- Holds the light source and circuit board of an optical encoder on the back of a motor, true to the shaft.
- Datum: its seat on a 1.5 mm steel plate; heights count away from the motor.
- Behind the plate's 33.2 mm hole lies a 33 mm bore, concentric with the shaft and 2.5 mm deep; a bearing follows.
- Turning at up to 5,000 rpm: a 16 mm sleeve through the middle, and a glass disc 46 mm across from 7.4 to 8.4 mm.
- LED: 7 mm across, 4.6 mm tall, at radius 18.5 and 210°, shining at the disc. Its leads, 2.54 mm apart, run outward and down to the board at radius 26.
- Board: 65 mm across, face at 10.5 mm, 2.3 mm holes at radius 30, 0° and 180°. It is shifted slightly for alignment, then clamped by three M3 screws on a 55 mm circle, the first at 30°.
- The gap from disc to board must hold from cold to hot.

Height stability picks the material: PPS-GF40 expands little and doesn't swell with moisture, and the moulded height of 10.5 mm sets the board's place under the disc.

The part is a cup 64 mm across with a 2 mm floor. A collar 3.7 mm long passes the steel plate and enters the 33 mm bore by 2.2 mm with 0.11 mm of play at the bore's mouth, where its taper has begun to tell, so the base sits concentric with the shaft within 0.06 mm. The floor's 25 mm hole clears the sleeve.

Three posts of 7.4 mm carry the clamping force straight to the board. They stand about 1 mm outside the disc. A ring on the floor holds the LED 0.8 mm from the glass and is open outward for its leads. Two pegs of 1.8 mm leave the board 0.25 mm a side for alignment.

CAD program (CadQuery, mm):

```python
"""Encoder base."""

import math
import cadquery as cq

CORE_DRAFT = 2
M3_CLEAR = 3.4
REAR_LIP_D = 33
LINER_DRAFT = 0.5
BASE_D, BASE_BORE, BASE_H, BASE_WALL, BASE_POST_D, BASE_PILOT_L, BASE_PLAY = 64, 25, 10.5, 2, 7.4, 3.7, 0.08
ENCODER_PCD = 55
ENCODER_ANGLE = 30
PEG_D, PEG_H, PEG_R, PEG_ANGLES = 1.8, 2, 30, (0, 180)
TRACK_R, HEAD_ANGLE = 18.5, 210  # place of the LED
LED_D = 7
LED_LEAD_D = 0.5
LED_PITCH = 2.54


def polar(radius, angle):
    return radius * math.cos(math.radians(angle)), radius * math.sin(math.radians(angle))


def circle_of(pcd, count, first=0):
    return [polar(pcd / 2, first + 360 * k / count) for k in range(count)]


def lean(depth, angle=CORE_DRAFT):
    return depth * math.tan(math.radians(angle))


ENCODER_HOLES = circle_of(ENCODER_PCD, 3, ENCODER_ANGLE)
PEGS = [polar(PEG_R, a) for a in PEG_ANGLES]


def pins(points, z, d, end_d, depth):
    """Tapered posts that are d across at z and end_d across at depth below it."""
    pin = cq.Solid.makeCone(d / 2, end_d / 2, depth, cq.Vector(0, 0, 0), cq.Vector(0, 0, -1))
    return (
        cq.Workplane("XY", origin=(0, 0, z))
        .pushPoints(points)
        .eachpoint(lambda loc: pin.moved(loc), useLocalCoordinates=True)
    )


def make_encoder_base():
    """z = 0 is the seat on the steel plate, and +z points into the motor: the brief's heights run toward -z, where the cup opens."""
    r, pilot = BASE_D / 2, (REAR_LIP_D - BASE_PLAY) / 2
    cup_corner = (r - BASE_WALL - 1.2, -BASE_WALL)
    pilot_corner = (pilot - BASE_WALL, 0)
    section = (
        cq.Sketch()
        .polygon([
            (r, 0),
            (pilot, 0),
            (pilot - lean(BASE_PILOT_L, LINER_DRAFT), BASE_PILOT_L - 0.4),
            (pilot - 0.4, BASE_PILOT_L),
            (pilot - BASE_WALL + 0.2, BASE_PILOT_L),
            pilot_corner,
            (BASE_BORE / 2 + 0.1, 0),
            (BASE_BORE / 2, -BASE_WALL),
            cup_corner,
            (r - BASE_WALL - 1.2 + lean(BASE_H, 1), -BASE_H),
            (r - lean(BASE_H, 1), -BASE_H),
            (r, 0),
        ])
        .vertices(cq.selectors.NearestToPointSelector((*cup_corner, 0)))
        .fillet(0.8)
        .reset()
        .vertices(cq.selectors.NearestToPointSelector((*pilot_corner, 0)))
        .fillet(0.5)
        .reset()
    )
    base = cq.Workplane("XZ").placeSketch(section).revolve(360, (0, 0, 0), (0, 1, 0))

    base = base.union(pins(ENCODER_HOLES, 0, BASE_POST_D, BASE_POST_D - 2 * lean(BASE_H), BASE_H))
    base = base.union(pins(PEGS, -BASE_H, PEG_D, PEG_D - 0.2, PEG_H))

    # holder for the LED, open for its leads
    lead_gap = (
        cq.Workplane("XY", origin=(TRACK_R, 0, -BASE_WALL - 2.5))
        .box(LED_D, LED_PITCH + LED_LEAD_D + 0.4, 2.5, centered=(False, True, False))
    )
    holder = (
        cq.Workplane("XY", origin=(TRACK_R, 0, -BASE_WALL))
        .circle(LED_D / 2 + 1.3)
        .circle(LED_D / 2 + 0.03)
        .extrude(-2.5)
        .cut(lead_gap)
        .rotate((0, 0, 0), (0, 0, 1), HEAD_ANGLE)
    )
    base = base.union(holder)

    hole_d = M3_CLEAR + 0.3
    return base.cut(pins(ENCODER_HOLES, 0, hole_d, hole_d - 2 * lean(BASE_H, 1), BASE_H))


result = make_encoder_base()
```
